This is the axle of a small cooling fan, turning at up to 2,600 rpm for 20,000 hours, often with the fan facing down.

Heights are from the underside of the motor's base, where a label closes the bearing tube.
- It runs in an oiled bronze sleeve with a 3.00 mm bore, from 2.2 to 8.7. We want 0.01 to 0.06 mm of play.
- A loose nylon washer, 3.2 mm bore, 7 mm outside and 0.5 mm thick, lies on the sleeve and carries the hub.
- The plastic fan hub is moulded round its upper end, from 9.2 up. The hub's front face is at 13.5 and must stay closed.
- A split plastic retainer, 2.3 mm bore, 4.2 mm outside and 0.5 mm thick, snaps on below the sleeve. It should let the rotor lift by no more than 0.5 mm.

The sleeve is pushed over nothing: the shaft drops into it from above during assembly. Quantity: 400,000 a year.

The journal has to outlast the bronze, so the shaft is 420 stainless steel, turned from bar, hardened, then ground to 2.985 mm. That gives 0.015 mm of play.

It is 12 mm long and stands from 0.5 to 12.5. The lower end clears the label, the upper end has 3.3 mm in the hub, and 1 mm of plastic closes the front. That upper length is knurled so the hub cannot slip; the knurl is drawn plain.

The retainer's groove is 2.3 mm across and 0.6 mm wide, and starts 0.8 mm from the lower end. The retainer then lies from 1.3 to 1.8, so the rotor can lift 0.4 mm before it meets the sleeve. The upper end has a 0.3 mm chamfer, the lower end one of 0.4 mm. The lower one leads the shaft into the sleeve and the retainer onto the shaft: it brings the end down to 2.185 mm, 0.115 mm less than the retainer's bore. A 0.3 mm chamfer would leave the end 2.385 mm across, 0.085 mm more than the bore, and the retainer would not start.

The part in CadQuery (millimetres):

```python
"""Shaft. Its top end is knurled where it sits in the hub; the knurl is drawn plain.
Heights here count from its lower end, 0.5 above the underside of the motor's base."""

import cadquery as cq

SHAFT_D = 2.985
SHAFT_L = 12
SHAFT_EDGE = 0.3
LEAD_EDGE = 0.4  # at the lower end, which must enter the retainer's 2.3 bore
NECK_D, NECK_AT, NECK_W = 2.3, 0.8, 0.6


def ring(outer, bore, height):
    return cq.Workplane("XY").circle(outer / 2).circle(bore / 2).extrude(height)


result = (
    cq.Workplane("XY")
    .circle(SHAFT_D / 2)
    .extrude(SHAFT_L)
    .faces(">Z")
    .edges()
    .chamfer(SHAFT_EDGE)
    .faces("<Z")
    .edges()
    .chamfer(LEAD_EDGE)
    .cut(ring(SHAFT_D + 1, NECK_D, NECK_W).translate((0, 0, NECK_AT)))
)
```
